Three swinging blades of a robotic mower hang from this disc, which turns at 2,900 rpm in both directions. Heights are in mm above the blades' underside. A hub above centres the disc with a 13.8 boss, bears on it at height 8 and takes three 3.5 screws at 12 radius, midway between the blades. Each blade pivots at 57.5 radius on an M4 shoulder screw, whose shoulder seats at height 1 and whose thread reaches 5.5 further up. Owners change the blades several times a season. Blades reach 27 from their pivots and must be able to swing right round under the disc. With its screw, each pulls outward with about 25 N, and stones add shocks. A fixed plate lies above at height 19. Build 40,000 a year.

Blade screws that come out several times a season would wear a thread cut in plastic. The disc is therefore moulded in glass-filled nylon round three closed brass inserts. Each is a 6 mm hexagon, 8 mm long: the flats take the screw's torque, and a groove takes the pull. Bosses 12 mm across leave at least 2.4 mm of nylon at the hexagon's corners.

The underside is flat at height 1 from 36 mm radius outward, level with the inserts' faces. A blade thrown back by a stone can turn right under it. Towards the centre the disc rises as a cone to meet the hub at height 8, which makes room for the hub's screws below.

Most of the disc is 3 mm thick. A rim at 72 mm radius turns up to height 9 and stiffens it. The bosses end at height 11, 8 mm below the fixed plate.

CAD program (FreeCAD, mm):

```python
"""Cutting disc. Moulded round the inserts: their flats take the screws' torque, and their grooves the pull."""

import math
import FreeCAD as App
import Part
from FreeCAD import Vector

DISC_R = 72
HUB_Z = 8
HUB_SCREW_R = 12
INSERT = (6, 8)
BLADE_R = 57.5


def tan(degrees):
    return math.tan(math.radians(degrees))


def polar(r, degrees):
    return r * math.cos(math.radians(degrees)), r * math.sin(math.radians(degrees))


def around(r, count, first=0):
    return [polar(r, first + 360 * k / count) for k in range(count)]


def peg(d, z0, z1, at=(0, 0), draft=0.0):
    """A round boss or core pin, d across at z0; with draft it narrows toward z1."""
    base = Vector(*at, z0)
    high = z1 - z0
    if draft:
        return Part.makeCone(d / 2, d / 2 - high * tan(draft), high, base)
    return Part.makeCylinder(d / 2, high, base)


def turned(profile):
    """A profile of (radius, z), revolved about z."""
    points = [Vector(r, 0, z) for r, z in profile]
    face = Part.Face(Part.makePolygon(points + points[:1]))
    return face.revolve(Vector(0, 0, 0), Vector(0, 0, 1), 360)


def slab(points, z0, z1):
    """A polygon raised from z0 to z1."""
    corners = [Vector(x, y, z0) for x, y in points]
    return Part.Face(Part.makePolygon(corners + corners[:1])).extrude(Vector(0, 0, z1 - z0))


def disc_body():
    """The disc without the room of its three inserts."""
    disc = turned([(7, HUB_Z - 3), (24, HUB_Z - 3), (36, 1), (DISC_R - 3, 1), (DISC_R, 4), (DISC_R - 0.2, 9), (DISC_R - 2.6, 9), (DISC_R - 4, 4), (36.5, 4), (24.5, HUB_Z), (7, HUB_Z)])
    disc = disc.multiFuse([peg(12, 3, INSERT[1] + 3, p, 1) for p in around(BLADE_R, 3)]).removeSplitter()
    return disc.cut([peg(3.9, 3, HUB_Z + 1, p) for p in around(HUB_SCREW_R, 3, 60)])


def insert_places():
    out = App.Placement(Vector(BLADE_R, 0, 1), App.Rotation())
    return [App.Placement(Vector(0, 0, 0), App.Rotation(Vector(0, 0, 1), 120 * k)) * out for k in range(3)]


def ring(bore, outside, high):
    return Part.makeCylinder(outside / 2, high).cut(Part.makeCylinder(bore / 2, high))


def insert_body():
    """z = 0 is its open end."""
    flats, long = INSERT
    body = slab(around(flats / math.sqrt(3), 6), 0, long)
    return body.cut(ring(flats - 0.8, 2 * flats, 1.6).translated(Vector(0, 0, long / 2)))


disc = disc_body().cut([insert_body().transformed(place.toMatrix()) for place in insert_places()])

result = disc.removeSplitter()
Part.show(result)
```
